A wet clutch needs the core for its lined discs. There are five in each clutch, so 15,000 a year.

Each core is driven by a hub with 34 external teeth of module 2, 20°, cut 0.3 mm thin, 71 mm over the tips and 63 at the roots. It has to slide along them by up to 2.25 mm as the clutch closes. Paper linings, 0.6 mm thick and covering 74 to 99 mm diameter, are hot bonded on both faces. Round the outside turns a drum with a 100.5 mm bore, which must not be touched. With its linings, a disc may take up to 2.6 mm of length.

The hardest-worked disc passes 85 N m to the hub. It runs in oil at up to 100 °C.

A thin core on a toothed hub lives or dies by its teeth, so I stamp it from hard spring-steel strip, 1.2 mm thick. With linings that makes 2.4 mm.

The hole carries 34 inner teeth that reach in to 65.2 mm, clear of the hub's roots. Each one takes 85 / 34 / 0.034 = 74 N on a flank 2.9 mm high and 1.2 thick, which is 21 MPa. The tooth spaces are 0.2 mm wider than nominal. With the hub's thinner teeth that gives 0.5 mm of play, so the disc slides freely when the clutch opens.

The outside is a plain circle of 99.5 mm. It supports the lining to its edge and stays 0.5 mm a side clear of the drum. The faces are flat and unbroken, which gives the bond its full area.

The model, in CadQuery:

```python
"""Friction disc. The hard steel core, which carries the teeth."""

from math import acos, atan, cos, degrees, pi, radians, sin, tan
import cadquery as cq

HUB_SPLINE = dict(module=2, teeth=34, backlash=0.3)
FRICTION_T = 2.4
DISC_R = 49.75
PAPER_T = 0.6
DISC_HOLE_R = (32.6, 36)
DISC_PLAY = 0.2


def polar(r, angle):
    return r * cos(radians(angle)), r * sin(radians(angle))


def toothed(radii=None, *, module, teeth, shift=0, backlash=0, pressure_angle=20, helix=0):
    """An involute outline with a tooth on +x; radii (root, tip) cut it short for a spline's hole."""
    pitch = module * teeth / 2 / cos(radians(helix))
    angle = atan(tan(radians(pressure_angle)) / cos(radians(helix)))
    base = pitch * cos(angle)
    root, tip = radii or (pitch + (shift - 1.25) * module, pitch + (shift + 1.02) * module)
    half = (pi / 2 + 2 * shift * tan(radians(pressure_angle))) / teeth - backlash / 2 / pitch + tan(angle) - angle
    steps = [root, (root + tip) / 2, tip]
    flank = [(r, degrees(half - tan(roll := acos(min(base / r, 1))) + roll)) for r in steps]
    outline = cq.Workplane("XY").moveTo(*polar(root, -flank[0][1]))
    for k in range(teeth):
        a, step = 360 * k / teeth, 360 / teeth
        up, down = [polar(r, a - w) for r, w in flank], [polar(r, a + w) for r, w in flank[::-1]]
        outline = (
            outline.threePointArc(up[1], up[2])
            .threePointArc(polar(tip, a), down[0])
            .threePointArc(down[1], down[2])
            .threePointArc(polar(root, a + step / 2), polar(root, a + step - flank[0][1]))
        )
    return outline.close()


def mate(spline, radii, play=0.0):
    """The hole that takes a spline."""
    return toothed(radii, **{**spline, "backlash": -play})


thickness = FRICTION_T - 2 * PAPER_T

result = (
    cq.Workplane("XY")
    .circle(DISC_R)
    .extrude(thickness)
    .cut(mate(HUB_SPLINE, DISC_HOLE_R, DISC_PLAY).extrude(thickness))
)
```
